A rubber spring pad needs a firm foot at each end, bolted to an aluminium plate. Datum: the face in the plate, z = 0, rubber in the positive direction.

- Plate: a round seat of 18.2 mm, tilted 4.5°, so the foot stands 1.2 to 2.6 mm deep in it. An M3 × 6 screw comes through 1.6 mm of plate on the axis.
- A 2.5 × 6 mm dowel, 5.7 mm off the axis, stands out 1.5 mm. It sets the pad's angle and keeps the screw's torque off the rubber.
- Rubber is bonded to the far face at z = 7 and must also grip the sides, out to 18 mm diameter. None may reach the screw thread during moulding.
- Pull: 88 N steady, 710 N when the wrist hits its stop.
- 3,000 a year.

Steel takes a rubber bond well and holds a small thread, and at 3,000 a year quick cutting matters. So I turn it from 11SMnPb30 bar, then phosphate it for the bonding agent.

- The foot is 18 mm across for the first 2.6 mm, the deepest it stands in the plate. From there it steps down to 16 mm, which leaves 1 mm all round for the rubber to wrap. The bond's edge then lies on the side and not in the pulled face.
- The M3 hole is blind, 6 mm deep in 7 mm of length, so 1 mm of steel keeps the rubber out. The screw enters 4.4 mm, and 710 N over its 5 mm² core is about 140 MPa.
- The dowel's hole is 2.48 mm for a press fit and 5.2 mm deep. The dowel goes in 4.5 mm, so it doesn't bottom. The hole is reamed in a jig to keep its distance from the thread.

The part in FreeCAD (millimetres):

```python
"""Pad end."""

import FreeCAD as App
import Part
from FreeCAD import Vector

EDGE = 0.3
M3 = 3
BURR = 0.2  # chamfer of the dowel's hole
END_D = 18
END_T, END_HOLE = 7, 6  # with its blind M3; it stands 1.2 to 2.6 deep in the plate
STEP_D, SKIRT = 16, 4.4  # the rubber wraps this step, so that the bond can't peel from its edge
PEG_D = 2.5
PEG_R = 5.7
PEG_DRILLED = 5.2  # in the pad's end
DOWEL_TIGHT = 0.02


def half_section(corners, base=0):
    """Half section of a turned piece from (diameter, z) or (diameter, z, chamfer) corners; the height base becomes z = 0."""
    points = [Vector(c[0] / 2, 0, c[1] - base) for c in corners]
    profile = []
    for i, c in enumerate(corners):
        if len(c) == 3:
            for neighbour in (points[i - 1], points[(i + 1) % len(points)]):
                profile.append(points[i] + (neighbour - points[i]).normalize() * c[2])
        else:
            profile.append(points[i])
    return Part.Face(Part.makePolygon(profile + profile[:1]))


def pad_end_blank():
    """The outside of a pad's end: z = 0 lies in the plate's seat; the rubber is bonded to the other face and round the step."""
    section = half_section([(0, 0), (END_D, 0, EDGE), (END_D, END_T - SKIRT), (STEP_D, END_T - SKIRT), (STEP_D, END_T), (0, END_T)])
    return section.revolve(Vector(0, 0, 0), Vector(0, 0, 1), 360)


blank = pad_end_blank()
end = blank.cut(Part.makeCylinder(M3 / 2, END_HOLE))

peg_hole_r = (PEG_D - DOWEL_TIGHT) / 2
sink_r = PEG_D / 2 + BURR
end = end.cut(Part.makeCylinder(peg_hole_r, PEG_DRILLED, Vector(PEG_R, 0, 0)))
end = end.cut(Part.makeCone(sink_r, peg_hole_r, sink_r - peg_hole_r, Vector(PEG_R, 0, 0)))

result = end.removeSplitter()
Part.show(result)
```
